Please design the bond between a window pane and its ledge, for the doors of a cleanroom airlock. The pane is toughened glass, 311 x 316 x 5 with 48 corner radii, and weighs 1.2 kg. It stands upright in the door. Behind it lies a flat ledge of stainless steel, concentric with the pane, that reaches from an opening of 267 x 272 with 26 radii out to 323 x 328. The ledge will be set to whatever depth your thickness asks for, so that the glass ends flush with the door. After bonding, a silicone joint 2 mm wide is run round the pane's edge. It must reach down to the ledge, and it keeps the daily alcohol and peroxide away from the bond. Through the glass the border should look evenly black, with no steel showing. Rooms are at 5 to 40 °C, but the air inside the airlock, which half of the panes face, can warm up to 70 °C, where a thermostat stops the blower. Yearly need: 1,200.

Looks set the width here, not strength. The pane weighs 12 N and the ring has about 24,000 mm² of area, so the bond carries 12 / 24,000 = 0.0005 MPa. A much narrower band would hold, but it would leave bare steel in view. The ring therefore covers all of the ledge that lies behind the glass: 311 x 316 outside, 22 wide, with radii of 48 and 26. It stops at the pane's edge, which leaves the ledge free for the silicone.

The material is black acrylic foam with acrylic adhesive on both faces, 1 mm thick, of a grade that bears 70 °C for long. Foam evens out small waves in the welded ledge, which would press on the glass at single points. It also gives sideways. Between 5 and 70 °C steel and glass differ by 8e-6 x 158 x 65 = 0.08 mm from the middle to the edge, little for a layer of 1 mm.

Die-cutting makes the ring in one piece, so no joints show at the corners.

The model, in FreeCAD:

```python
"""Glazing tape."""

import FreeCAD as App
import Part
from FreeCAD import Vector

PANE_W = 311
PANE_H = 316
PANE_R = 48
BORDER = 22
TAPE_T = 1


def border(width, height, band, thickness, radius=0):
    """A rectangular ring."""
    blocks = []
    for inset in (0, band):
        w = width - 2 * inset
        h = height - 2 * inset
        block = Part.makeBox(w, h, thickness, Vector(-w / 2, -h / 2, -thickness))
        if radius > inset:
            corners = [e for e in block.Edges if e.BoundBox.ZLength > thickness / 2]
            block = block.makeFillet(radius - inset, corners)
        blocks.append(block)
    outer, inner = blocks
    return outer.cut(inner)


result = border(PANE_W, PANE_H, BORDER, TAPE_T, PANE_R)
Part.show(result)
```
